- Raises a radar above the front lid of a drone and supports the nose cover round it. One each, 20,000 a year.
- Datum: top of the lid, on the radar's axis. All screw circles have four screws, at 45 degrees to the aircraft's length.
- Lid: 3 mm aluminium with 4.5 mm holes on a 26 mm radius, and a 22 mm hole at the centre for the radar's cable. Its screws come from below.
- Radar: 104 mm across, 162 mm high, 0.6 kg. Its foot lies at height 52, with M4 threads on a 44 mm radius.
- Nose cover: 2.2 mm thick, its underside also at height 52, with a 105 mm opening and M3 screws from above on a 61 mm radius.
- A 50 N sideways knock at the radar's top.
- Rain and hosing.

Lid, radar and cover have screws on three circles, and two of them meet at the same height. A cup with a wide top flange reaches all three.

The cup is 72 mm across at the foot and 76 mm at the top, with walls of about 2.7 mm. That leaves the radar's screws, 44 mm out, room for their heads outside it, so they go in from below. The 4 mm flange runs out to 134 mm across. Its outer holes take M3 inserts for the cover's screws, as the cover comes off for service.

Four bosses inside the cup are tapped M4 for the screws through the lid. A knock at the top, 214 mm up, makes 10.7 N·m. The worst direction is along a diagonal, where two screws 52 mm apart take it: about 205 N on one screw, which 9 mm of thread in glass-filled nylon holds.

The cup opens upward and tapers, so it moulds without slides.

Nothing seals the radar's foot to the flange. Water that creeps in there leaves the cup by the cable's hole and drips on a coated board in the bay below. The bay's drains lie behind a rib 17 mm high, and water that runs off the board ahead of it can't reach them: the frame needs a drain hole there too.

The model, in build123d:

```python
"""Radar pedestal."""

from functools import cache
from math import acos, cos, radians, sin, tan
from build123d import *

FRONT = -1
REAR = 1
FRAME_RIM = {FRONT: 535, REAR: 585}
LID_T = 3
RADAR_BOLT_R = 44
RADAR_Z = 590
PEDESTAL_SCREW_R, NOSE_SCREW_R = 26, 61
CUT = Mode.SUBTRACT
Z = Vector(0, 0, 1)
COARSE = {3: 0.5, 4: 0.7, 5: 0.8, 6: 1, 8: 1.25}


def slope(angle):
    return tan(radians(angle))


def ring(radius, angles):
    return [(radius * cos(radians(a)), radius * sin(radians(a))) for a in angles]


def four(radius):
    return ring(radius, (45, 135, 225, 315))


def outline(points, r=0.0, grow=0.0):
    """Sketch through corners (x, y) or (x, y, radius), rounded by r and moved outward by grow."""
    corners = [Vector(*p[:2]) for p in points]
    sense = 1 if sum(a.cross(b).Z for a, b in zip(corners, corners[1:] + corners[:1])) > 0 else -1
    arcs = []
    for k, corner in enumerate(corners):
        a, b = (corner - corners[k - 1]).normalized(), (corners[(k + 1) % len(corners)] - corner).normalized()
        corner += (a + b).cross(Z) * (sense * grow / (1 + a.dot(b)))
        radius, half = points[k][2] if len(points[k]) > 2 else r, acos(a.dot(b)) / 2
        radius = radius and max(radius + grow * (1 if a.cross(b).Z * sense > 0 else -1), 0.3)
        arcs.append((corner - a * radius * tan(half), corner + (b - a).normalized() * radius * (1 / cos(half) - 1), corner + b * radius * tan(half)))
    edges = []
    for k, arc in enumerate(arcs):
        edges.append(Edge.make_line(arcs[k - 1][2], arc[0]))
        if (arc[0] - arc[2]).length > 1e-6:
            edges.append(Edge.make_three_point_arc(*arc))
    return Face(Wire(edges))


def turned(profile, at=(0, 0), on=Plane.XY):
    """A profile of (radius, height) revolved about the plane's normal."""
    frame = Plane(on.from_local_coords((*at, 0)), on.x_dir, on.z_dir)
    with BuildPart() as feature:
        revolve(frame * (Plane.XZ * outline(profile)), Axis(frame.origin, frame.z_dir))
    return feature.part


def post(d, z0, z1, at=(0, 0), draft=1.0, on=Plane.XY):
    """A round boss, d across at z0, that narrows toward z1."""
    return turned([(0, z0), (d / 2, z0), (d / 2 - abs(z1 - z0) * slope(draft), z1), (0, z1)], at, on)


def hole(at, along, d, depth, **more):
    return {"at": tuple(Vector(at)), "along": tuple(Vector(along).normalized()), "d": d, "depth": depth, **more}


def tapped(at, along, size, depth, pitch=None):
    """A tapped hole, drilled three pitches past its thread."""
    lead = pitch or COARSE[size]
    return hole(at, along, round(size - lead, 1), depth + 3 * lead, tap=size, tap_depth=depth, pitch=lead)


PEDESTAL_H = RADAR_Z - FRAME_RIM[FRONT] - LID_T


@cache
def radar_pedestal_moulding():
    with BuildPart() as piece:
        add(turned([(11, 0), (36, 0, 3), (38, PEDESTAL_H - 4, 1.5), (NOSE_SCREW_R + 5.9, PEDESTAL_H - 4), (NOSE_SCREW_R + 6, PEDESTAL_H), (35.4, PEDESTAL_H, 2), (33.4, 3, 1.5), (11.1, 3)]))
        add([post(9, 2, 11, at) for at in four(PEDESTAL_SCREW_R)])
        add([post(4.5, PEDESTAL_H, PEDESTAL_H - 5, at, -1) for at in four(RADAR_BOLT_R)] + [post(3, 0, 11, at, -0.6) for at in four(PEDESTAL_SCREW_R)], mode=CUT)
    return piece.part


PEDESTAL_HOLES = [*(tapped((x, y, 0), Z, 4, 12.5) for x, y in four(PEDESTAL_SCREW_R)), *(hole((x, y, PEDESTAL_H), -Z, 4, 5) for x, y in four(NOSE_SCREW_R))]
blank = radar_pedestal_moulding()
holes = PEDESTAL_HOLES
pockets = ()

with BuildPart() as piece:
    add(blank)
    for pocket in pockets:
        add(pocket, mode=CUT)
    cutters = []
    for h in holes:
        r = h.get("ream", h["d"]) / 2
        mouth = [(h["tap"] / 2, -0.5), (h["tap"] / 2, h["tap_depth"]), (r, h["tap_depth"])] if "tap" in h else [(r, -0.5)]
        cutters.append(turned([(0, -0.5), *mouth, (r, h["depth"]), (0, h["depth"] + 0.6 * r)], on=Plane(h["at"], z_dir=h["along"])))
    if cutters:
        add(cutters, mode=CUT)

result = piece.part
```
